We need the end wall of the sheet-metal box behind a robot arm's base; every connection to the arm enters here. Coordinates are (y, z) in mm: y from the box's middle, z from the plane the arm stands on.

The wall closes an opening from y −73 to 73 and z 10 to 168. The 2 mm sheets round it have holes for M4 screws: two below at y ±56, one above at y 62, three on each side at z 30, 90 and 150, all on a line 5 mm inside the outer face.

Outside it carries a heavy-duty socket at (10, 80), with a 34 x 78 body and M4 screws at ±16, ±51.5 from there; M10 air unions at (−52, 48) and (−52, 68); and an M12 gland at (−30, 30). Inside, a socket clamp takes M4 at (−57, 129) and (5, 129), and a stored gauge M4 at (58, 120).

The socket brings in 230 V for the motors, and its housing must earth this wall. Cable tugs reach 200 N. Indoors. 200 a year.

Everything screws into this wall, some of it through the edges, so thickness is the main choice. At 10 mm, an M4 thread in the middle of the edge keeps 3 mm of metal on either side. The same 10 mm gives the air unions and the gland full threads of their own, so no nuts have to be held inside a crowded box. A bent sheet would need nuts or inserts at every one of these places.

I cut it from 6061-T6 plate by laser, as its outline and window go straight through, and tap the faces and edges in a jig. The socket's window is 36 x 84 mm, 1 mm clear of the body at the sides and 3 mm at the ends, with 5.5 mm corners. The plate's own corners have a 3 mm radius to sit in the bends of the sheets. It is powder-coated, but not all over: a full coat would cut the wall off from the earth in the socket's housing, and a loose 230 V wire could then make it live. So the threads and the face under the socket's 43 x 114 mm flange are masked and stay bare, and before the arm is first switched on, the wall must measure no more than 0.1 ohm to the socket's earth contact.

CAD program (build123d, mm):

```python
"""Connector plate."""

import math
from typing import NamedTuple
from build123d import *

ADD = Mode.ADD
CUT = Mode.SUBTRACT
UP = (0, 0, 1)
DOWN = (0, 0, -1)
FRONT = (-1, 0, 0)
REAR = (1, 0, 0)
CENTRE = [(0, 0)]
PITCH = {3: 0.5, 4: 0.7, 5: 0.8, 6: 1, 8: 1.25, 10: 1.5, 12: 1.5}


class Bolts(NamedTuple):
    """Like screws, whose tapped holes open at level along the axis of out; the heads bear grip further out."""
    m: int
    length: int
    grip: float
    out: tuple
    level: float
    spots: list
    wall: float = 0  # if given, it sets the thread's depth in place of length less grip
    head: str = "Screw"

    @property
    def points(self):
        return [point(self.out, self.level, spot) for spot in self.spots]

    @property
    def depth(self):
        return (self.wall or self.length - self.grip) + 2.5 * PITCH[self.m]

    @property
    def drilled(self):
        return self.depth + 2 * PITCH[self.m]

    @property
    def core(self):
        return round(self.m - PITCH[self.m], 1)


class Saddle(NamedTuple):
    """Sheet clamp: its feet lie on z = 0, and the lines run along y."""
    inside: int
    height: int

    @property
    def spots(self):
        return grid((-self.inside / 2 - 8, self.inside / 2 + 8), [0])

    @property
    def reach(self):
        return self.inside / 2 + 13


def point(way, level, spot):
    """The point at level along the axis of way; spot gives its other two coordinates."""
    values = list(spot)
    values.insert([abs(v) for v in way].index(1), level)
    return Vector(*values)


def polar(radius, angle):
    return radius * math.cos(math.radians(angle)), radius * math.sin(math.radians(angle))


def grid(xs, ys):
    return [(x, y) for x in xs for y in ys]


def shifted(spots, origin, angle=0.0):
    """Spots turned by angle and carried to origin."""
    c, s = polar(1, angle)
    return [(origin[0] + c * x - s * y, origin[1] + s * x + c * y) for x, y in spots]


BOX_HALF, BOX_BOTTOM, BOX_TOP, BOX_START, BOX_END = 75, 8, 170, 124, 224
SHEET = 2
SPIGOT_END = 138
END_PLATE = 10
THROAT_HALF = 66
SEAT_X = ((BOX_START + SPIGOT_END) / 2, BOX_END - END_PLATE / 2)
HOOD_BOLTS = {(x, side): Bolts(4, 8, SHEET, (0, side, 0), side * (BOX_HALF - SHEET), grid([x], (30, 90, 150)), BOX_HALF - SHEET - THROAT_HALF, "Button screw")
              for x in SEAT_X for side in (-1, 1)}
FLOOR_BOLTS = {x: Bolts(4, 8, SHEET, DOWN, BOX_BOTTOM + SHEET, grid([x], (-56, 56)), head="Button screw") for x in SEAT_X}
ROOF_BOLTS = {x: Bolts(4, 8, SHEET, UP, BOX_TOP - SHEET, [(x, 62)], head="Button screw") for x in SEAT_X}
BANK_SADDLE = Saddle(46, 23)
CLAMP_SHEET = 1
BASE_BANK_AT = (-26, 129)
BASE_BANK_BOLTS = Bolts(4, 6, CLAMP_SHEET, FRONT, BOX_END - END_PLATE, shifted(BANK_SADDLE.spots, BASE_BANK_AT))
SOCKET_AT, SOCKET_WINDOW = (10, 80), (36, 84)  # cut-out of a size 16B heavy-duty connector
SOCKET_BOLTS = Bolts(4, 12, 4, REAR, BOX_END, shifted(grid((-16, 16), (-51.5, 51.5)), SOCKET_AT), END_PLATE)
UNION_BOLTS = Bolts(10, 10, 0, REAR, BOX_END, [(-52, 48), (-52, 68)], END_PLATE)
GLAND_BOLT = Bolts(12, 8, 0, REAR, BOX_END, [(-30, 30)], END_PLATE)
GAUGE_THICK = 4
GAUGE_BOLT = Bolts(4, 8, GAUGE_THICK, FRONT, BOX_END - END_PLATE, [(58, 120)])


def across(way, level):
    """The sketch plane at level along the axis of way; its x and y are the other two coordinates."""
    plane = (Plane.YZ, Plane.XZ, Plane.XY)[[abs(v) for v in way].index(1)]
    return Plane(point(way, level, (0, 0)), plane.x_dir, plane.z_dir)


def raised(sketch, way, start, end, mode=ADD, taper=0.0):
    """Extrudes a sketch that lies at start to end; taper narrows it on the way."""
    run = point(way, end - start, (0, 0))
    faces = [face if face.normal_at().dot(run) > 0 else -face for face in sketch.faces()]
    extrude(faces, run.length, taper=taper, mode=mode)


def block(way, us, vs, start, end, radius=0.0, mode=ADD, taper=0.0):
    """A prism along the axis of way, over the ranges us and vs of the other two coordinates."""
    with BuildSketch(across(way, start)) as plan:
        with Locations((sum(us) / 2, sum(vs) / 2)):
            Rectangle(abs(us[1] - us[0]), abs(vs[1] - vs[0]))
        if radius:
            fillet(plan.vertices(), radius)
    raised(plan.sketch, way, start, end, mode, taper)


def turned(profile, way=UP, spots=CENTRE, mode=ADD):
    """Revolves a closed profile of (diameter, level) about the axis of way through each spot."""
    with BuildPart(mode=Mode.PRIVATE) as solid:
        section = Face(Wire.make_polygon([point(way, level, (d / 2, 0)) for d, level in profile]))
        revolve(section, Axis((0, 0, 0), way))
    with Locations(*[point(way, 0, spot) for spot in spots]):
        add(solid.part, mode=mode)


def tapped(*sets):
    for bolts in sets:
        level = lambda depth: bolts.level - sum(bolts.out) * depth
        turned([(0, level(0)), (bolts.m, level(0)), (bolts.m, level(bolts.depth)), (bolts.core, level(bolts.depth)),
                (bolts.core, level(bolts.drilled)), (0, level(bolts.drilled + 0.18 * bolts.core))], bolts.out, bolts.spots, CUT)


def box_bolts(x):
    """The screws that hold the box's sheets at x; those of this plate are at SEAT_X[1], the middle of its edge."""
    return FLOOR_BOLTS[x], ROOF_BOLTS[x], HOOD_BOLTS[x, -1], HOOD_BOLTS[x, 1]


END_PLATE_SIZE = ((SHEET - BOX_HALF, BOX_HALF - SHEET), (BOX_BOTTOM + SHEET, BOX_TOP - SHEET))
WINDOW_SIZE = tuple((at - size / 2, at + size / 2) for at, size in zip(SOCKET_AT, SOCKET_WINDOW))

with BuildPart() as part:
    block(REAR, *END_PLATE_SIZE, BOX_END - END_PLATE, BOX_END, 3)
    block(REAR, *WINDOW_SIZE, BOX_END - END_PLATE, BOX_END, 5.5, CUT)
    tapped(SOCKET_BOLTS, UNION_BOLTS, GLAND_BOLT, GAUGE_BOLT, BASE_BANK_BOLTS, *box_bolts(SEAT_X[1]))

result = part.part
```
